A battery is pushed into a flameproof aluminium hull through this part, which is welded into a 280 mm hole in the 19 mm front wall and closed by a round cover. The battery's corners pass 119 mm from the axis. The cover is 312 mm across, has a spigot 18 mm long and is held by ten M6 screws on a 292 mm circle; a 3 mm O-ring seals it, and gas group IIC asks for a flame path of at least 25 mm. At the 15 bar proof test the cover pulls with about 91 kN. We build 60 hulls a year.

The bore is 252 mm, which leaves 7 mm round the battery's corners. The flame path runs 16.5 mm along the cover's spigot and 10.5 mm across the flat face to the O-ring groove, 27 mm in all.

Each screw takes 91 / 10 = 9.1 kN, so the M6 threads are 14 mm deep. With drill run-out they end 3 mm above the back of the 21 mm flange, and no hole reaches the weld side. They lie outside the O-ring, where they can't leak.

It is 6061, to weld to the wall. A 14 mm tail of 280 mm diameter centres it in the hole. A plasma-cut blank is milled: tail and rim first, then bore, face and groove after welding, since heat would pull the bore out of round.

CAD program (CadQuery, mm):

```python
"""Neck."""

import math
import cadquery as cq

PITCH = {3: 0.5, 4: 0.7, 5: 0.8, 6: 1, 8: 1.25, 12: 1.75}  # ISO coarse threads
GROOVE_W = 4
GROOVE_DEEP = 2.3
LEAD_IN, EDGE = 1, 0.5
COVER_THREAD = 14
COVER_R = 156
COVER_SCREWS, COVER_SCREW_R = 10, 146
NECK_H = 21
NECK_TAIL_R, NECK_TAIL, NECK_BORE_R, NECK_GROOVE_R = 140, 14, 126, 139


def drill_depth(d, depth, pitch=None):
    """A blind hole is drilled three pitches past its thread."""
    return depth + 3 * (pitch or PITCH[d])


def tapped(d, depth):
    """A blind thread, with the tap drill's hole and point under it."""
    core, deep = (d - PITCH[d]) / 2, drill_depth(d, depth)
    tip = core * math.tan(math.radians(20))
    return (
        cq.Workplane("XZ")
        .polyline([(0, 0), (d / 2, 0), (d / 2, -depth), (core, -depth), (core, -deep), (0, -deep - tip)])
        .close()
        .revolve(360, (0, 0, 0), (0, 1, 0))
        .val()
    )


def groove(radius, z):
    """O-ring groove in a face that looks up."""
    return (
        cq.Workplane("XY", origin=(0, 0, z))
        .circle(radius + GROOVE_W / 2)
        .circle(radius - GROOVE_W / 2)
        .extrude(-GROOVE_DEEP)
    )


cover_thread = tapped(6, COVER_THREAD)
cover_holes = (
    cq.Workplane("XY", origin=(0, 0, NECK_H))
    .polarArray(COVER_SCREW_R, 90, 360, COVER_SCREWS)
    .eachpoint(lambda loc: cover_thread.moved(loc), True)
)

neck = (
    cq.Workplane("XY")
    .circle(COVER_R)
    .extrude(NECK_H)
    .faces("<Z")
    .workplane(origin=(0, 0, 0))
    .circle(NECK_TAIL_R)
    .extrude(NECK_TAIL)
    .faces(">Z")
    .workplane(origin=(0, 0, NECK_H))
    .hole(2 * NECK_BORE_R)
)
neck = neck.faces(">Z").edges(cq.selectors.RadiusNthSelector(-1)).chamfer(LEAD_IN)
neck = neck.faces(">Z").edges(cq.selectors.RadiusNthSelector(0)).chamfer(EDGE)
neck = neck.cut(groove(NECK_GROOVE_R, NECK_H)).cut(cover_holes)

result = neck
```
